The carrier's hull has 6 mm side plates with a large opening over each front wheel. The cut edge is floppy, and mud flies straight into the hull. Design a lining that cures both. There is one opening on each side, so ten linings a year.

In side view the top of the opening is an arc. It passes through three points, with x from the front axle and heights from the ground: (-405, 560), (40, 890) and (485, 560). Below 560 the edges run straight down.

The side plate's inner face is 414 mm from the centreline. Upright hull plates cross above the arch near the axle: their edges stand 290 mm from the centreline, and over the opening they stay above height 900. The tyre's radius is 350 mm about a centre at height 350, and it can rise 82 mm, as the axle rocks by up to 8° about a pivot on the centreline at height 630. Straight ahead it runs outside the hull, from 460 to 720 mm from the centreline. It steers about an upright pin 400 mm from the centreline, which swings its front into the opening by up to 32° and its rear by up to 37°. Loads are thrown stones and clods.

The three points lie on a circle of 465 mm radius, so a plain strip rolled to that radius follows the edge with no joint. It is laser cut from 4 mm S235, rolled, and welded to the side plate. Set on edge like this, the strip acts as a flange and stiffens the opening.

The strip is 120 mm wide, from the side plate inwards to 294 mm. That leaves 4 mm to the upright hull plates. At the crown its outer face reaches 894, which is 6 mm below the plates that cross above.

It cures the mud only in part. The strip catches what flies up next to the side plate, but the 588 mm between the two strips stay open, and at full lock the tyre reaches in past the strip's inner edge. The axle and the wheels move there, so no lining can close it, and this need of the brief stays partly unmet. Whatever is mounted in that space must be sealed against mud and stand being hosed down. The lead engineer has to choose whether that is enough, or whether units that needn't sit there, such as the steering valve, move out. Either way mud can reach the cooler's screen, because the cooler draws air from that space, so the screen must be checked and cleaned.

It covers 140° of the circle, about 1,140 mm of strip. Each end stops near height 584, just above the straight legs, so a single rolling radius is enough.

The axle's tilt lifts the tyre's outer edge the most, but even that stays below 800, at least 90 mm below the crown. The strip's tightest place is its front end: at full lock, with the wheel raised, the tyre comes within about 29 mm of it. Smaller clods fall out again, but a bigger one can be pinched there until the wheel is steered back. Mild steel is enough, because stones dent it without harm. It is painted together with the hull.

The model, in CadQuery:

```python
"""Arch liner.

The origin is the arc's centre, at x = 40 and height 425 in the hull, midway across the strip's width; z points up.
"""

import math

import cadquery as cq

SHEET_T = 4
SPRING_Z = 560  # where the arches leave their upright legs
FRONT_ARCH = (-405, 485, 890)
LINER_W, LINER_ANGLE = 120, 140


def liner_radius():
    half, rise = (FRONT_ARCH[1] - FRONT_ARCH[0]) / 2, FRONT_ARCH[2] - SPRING_Z
    return (half**2 + rise**2) / (2 * rise)


inner = liner_radius()
outer = inner + SHEET_T
start = math.radians((180 - LINER_ANGLE) / 2)
c, s = math.cos(start), math.sin(start)

result = (
    cq.Workplane("XZ")
    .moveTo(inner * c, inner * s)
    .lineTo(outer * c, outer * s)
    .threePointArc((0, outer), (-outer * c, outer * s))
    .lineTo(-inner * c, inner * s)
    .threePointArc((0, inner), (inner * c, inner * s))
    .close()
    .extrude(LINER_W / 2, both=True)
)
```
